- Reels in the pull cord of a salad spinner after each stroke.
- Datum: axis of the fixed post and of the drum that turns round it.
- Post: about 5.9 mm radius, hollow, slit right across by a 1.5 mm slot whose middle runs 1.5 mm beside the axis.
- Drum: a cup of 23 mm radius and 9 mm height. Its pin, 1.7 mm in radius, stands 20.2 mm from the axis.
- Motion: 3.25 turns of the drum in each stroke. The spring may be pre-wound at assembly.
- Force: 1 to 8 N in the cord over the whole stroke; the cord runs at 26 mm radius.
- Damp, and not reachable for greasing.
- 100,000 a year.

A long, thin strip gives a force that changes little over 3.25 turns. I take 0.3 × 8 mm strip, about 1.07 m of it active. Its stiffness is 190,000 × 8 × 0.3³ / 12 / 1,070 = 3.2 N·mm per radian, or 20 N·mm a turn.

Pre-wound 2.25 turns, it pulls 45 / 26 = 1.7 N at rest, and 4.3 N after 5.5 turns. The bending stress is then 110 / (8 × 0.3² / 6) = about 920 MPa, which calls for hard-rolled strip. Stainless 301 gives that and stands the damp.

Free, it has about 12.5 turns; packed on the post it would have 19. So 6.5 turns are available and 5.5 are used.

The inner end is a straight tab, 13 mm long, that lies across the post in its slot. The outer end hooks round the drum's pin at 1.85 mm radius, six times the strip's thickness, so that it bends without cracking. The 8 mm width leaves 1 mm of height free.

The model, in OpenSCAD:

```openscad
// Spiral spring.

$fn = 180;

STRIP_T = 0.3;
STRIP_W = 8;
COIL_R = 9.6;
COIL_PITCH = 0.65;
HALF_TURNS = 24;
TAB_L = 13;
TAB_BEND = 1.5;
HOOK_R = 1.85;
HOOK_AT = 20.2;
HOOK_TAIL = 3;
SPRING_START = [-TAB_BEND, COIL_R - COIL_PITCH / 4 - TAB_BEND - TAB_L];
SPRING_COILS = [
    for (k = [0 : HALF_TURNS - 1]) COIL_R + k * COIL_PITCH / 2,
    (COIL_R + COIL_PITCH * (HALF_TURNS / 2 - 1 / 4) + HOOK_AT + HOOK_R) / 2
];

radii = concat(SPRING_COILS, [HOOK_R]);

// Half turns run clockwise, alternately down the right side and up the left
function side(k) = k % 2 == 0 ? 1 : -1;

// Height at which half turn k starts
function turn_y(k) =
    k == 0 ? SPRING_START[1] + TAB_L + TAB_BEND
           : turn_y(k - 1) - 2 * side(k - 1) * radii[k - 1];

function polar(r, a) = r * [cos(a), sin(a)];

// Spring path, shifted by d towards the outside of the coils
function strip_edge(d) = [
    SPRING_START - [d, 0],
    let (n = ceil($fn / 4))
        for (i = [0 : n])
            [0, SPRING_START[1] + TAB_L] + polar(TAB_BEND + d, 180 - 90 * i / n),
    let (n = ceil($fn / 2))
        for (k = [0 : len(radii) - 1])
            let (centre = [0, turn_y(k) - side(k) * radii[k]])
                for (i = [1 : n])
                    centre + polar(radii[k] + d, side(k) * 90 - 180 * i / n),
    [HOOK_TAIL, turn_y(len(radii)) + d]
];

function reversed(points) = [for (i = [len(points) - 1 : -1 : 0]) points[i]];

module spring() {
    linear_extrude(height = STRIP_W)
        polygon(concat(strip_edge(STRIP_T / 2), reversed(strip_edge(-STRIP_T / 2))));
}

spring();
```
